The lower arm of a robot is forked, and its left cheek needs a hollow pivot. Measure from the cheek's outer face: the cheek is 7 mm thick with an 85 mm H7 bore and six M4 threads on a 94 mm circle. An 80 × 100 × 10 mm ball bearing, pressed into the fixed shoulder, starts 10 mm inward of that face. A fixed round shroud, 73.6 mm across and full of cables, lies inside the pivot while the arm swings through 215°. A reducer on the other cheek alone locates the arm sideways. Radial load reaches 1.5 kN when the arm is swung hard; 400 a year, and it must come out for service.

Between a 73.6 mm shroud and an 80 mm bearing there is little room for a wall. I bore the pin to 75 mm, which leaves 0.7 mm of air round the shroud and 2.5 mm of steel under the bearing. That is enough in C45: even if each millimetre of the rim had to bend alone, the most loaded one would carry 2 × 1500 ÷ (π × 40) = 24 N, 5.5 mm from the shoulder, and see about 130 MPa, under half the steel's yield.

The pin is turned, with journal, pilot and flange face in one chucking so that they run true. The journal is 79.98 mm and slides in the bearing. Its shoulder stops 0.5 mm short of the inner ring, so the pin never fights the reducer over the arm's sideways position.

A pilot of 84.97 mm centres it in the cheek, and a 4 mm flange, 102 mm across, takes the six screws. Two M4 threads between them jack the pin out. Blackening and a film of oil protect the steel.

CAD program (OpenSCAD, mm):

```openscad
// J2 stub.

$fn = 256;

SLIP = 0.02;
FIT = 0.03;
LEAD = 0.5;
CLEARANCE = 4.5;  // M4
TAP = 4;
BARREL_HALF = 62;
CHEEK_FLOOR = 72;

// 6816 bearing
bearing_bore = 80;
bearing_width = 10;
journal = bearing_bore - SLIP;

CAP_FLANGE = 4;
FLOAT = 0.5;  // each fork is located by its reducer alone: the far pin's shoulder stays off its bearing

bore = 75;
pilot = 85;
flange = 102;
pcd = 94;
count = 6;

shoulder = BARREL_HALF - CHEEK_FLOOR;
start = shoulder - bearing_width;
chamfer = LEAD - 0.1;
eps = 0.01;

// Places on a bolt circle, half a step off the axes.
module ring(circle, count, across = 0) {
    for (k = [0 : count - 1])
        rotate(across + 180 * (2 * k + 1) / count)
            translate([circle / 2, 0, 0])
                children();
}

// A hole through the flange.
module drilled(d) {
    translate([0, 0, -eps])
        cylinder(d = d, h = CAP_FLANGE + 2 * eps, $fn = 96);
}

// A round piece along z, with each outside corner chamfered.
module turned() {
    rotate_extrude()
        polygon([
            // outside
            [journal / 2 - chamfer, start],
            [journal / 2, start + chamfer],
            [journal / 2, shoulder + FLOAT],
            [(pilot - FIT) / 2 - chamfer, shoulder + FLOAT],
            [(pilot - FIT) / 2, shoulder + FLOAT + chamfer],
            [(pilot - FIT) / 2, 0],
            [flange / 2 - chamfer, 0],
            [flange / 2, chamfer],
            [flange / 2, CAP_FLANGE - chamfer],
            [flange / 2 - chamfer, CAP_FLANGE],
            // bore
            [bore / 2 + chamfer, CAP_FLANGE],
            [bore / 2, CAP_FLANGE - chamfer],
            [bore / 2, start + chamfer],
            [bore / 2 + chamfer, start]
        ]);
}

difference() {
    turned();
    ring(pcd, count) drilled(CLEARANCE);
    ring(pcd, 2, 90) drilled(TAP);  // to jack it out
}
```
